Design the hub for the front wheels of a walk-behind lifter that works on wet, gritty site floors. A polyurethane tread, 240 mm across and 60 mm wide, is bonded onto a 200 mm diameter, and the hub turns on two sealed ball bearings of 30 × 62 × 16 mm whose outer faces lie 24 mm either side of the wheel's middle plane. Each wheel carries up to 6 kN, and 300 are needed a year by a shop with little to spend on tooling.

Turned from solid steel, this hub would start as a 14.8 kg billet and lose more than half of it. At 300 a year a simple foundry pattern is worth having, so I cast it in iron at about 6 kg and turn only what must be true.

The rim is 60 mm wide and 12 mm thick under the tread, the boss 48 mm wide and 88 mm across, and a 16 mm web joins them at the middle plane, in line with the load. Both dishes are drafted and have 5 mm corner radii so that the pattern draws and the iron fills. Six 20 mm holes lighten the web.

The seats are bored to 61.98 mm from each side. A 54 mm bore between them leaves a 4 mm shoulder for each bearing.

The part in CadQuery (millimetres):

```python
"""Wheel hub."""

import cadquery as cq

WHEEL_W = 60
HUB_D = 200
HUB_W = 48
DISH, DISH_DRAFT, DISH_R, HUB_WEB, HUB_HOLE, HUB_HOLES, HUB_BORE = (44, 88), 2, 5, 16, 20, 6, 54
WHEEL_BEARING, WHEEL_PRESS = (30, 62, 16), 0.02  # 6206 in an N7 seat

BEARING_SPACER_L = HUB_W - 2 * WHEEL_BEARING[2]
WHEEL_SEAT = (WHEEL_BEARING[1] - WHEEL_PRESS) / 2
HUB_INSIDE = [(HUB_BORE / 2, BEARING_SPACER_L / 2), (WHEEL_SEAT, BEARING_SPACER_L / 2), (WHEEL_SEAT, HUB_W / 2 - 0.7), (WHEEL_SEAT + 0.7, HUB_W / 2)]
HUB_DISH = [(DISH[0], HUB_W / 2), (DISH[0] + DISH_DRAFT, HUB_WEB / 2), (DISH[1] - DISH_DRAFT, HUB_WEB / 2), (DISH[1], WHEEL_W / 2)]

half = [*HUB_INSIDE, *HUB_DISH, (HUB_D / 2 - 1, WHEEL_W / 2), (HUB_D / 2, WHEEL_W / 2 - 1)]
hub = (
    cq.Workplane("XZ")
    .polyline([(r, -z) for r, z in half] + half[::-1])
    .close()
    .revolve(360, (0, 0, 0), (0, 1, 0))
)

# the corners at the foot of each dish
hub = (
    hub.edges()
    .filter(lambda e: e.geomType() == "CIRCLE" and DISH[0] + DISH_DRAFT / 2 < e.radius() < DISH[1] - DISH_DRAFT / 2)
    .fillet(DISH_R)
)

holes = (
    cq.Workplane("XY")
    .polarArray(sum(DISH) / 2, 0, 360, HUB_HOLES)
    .circle(HUB_HOLE / 2)
    .extrude(HUB_WEB, both=True)
)

result = hub.cut(holes)
```
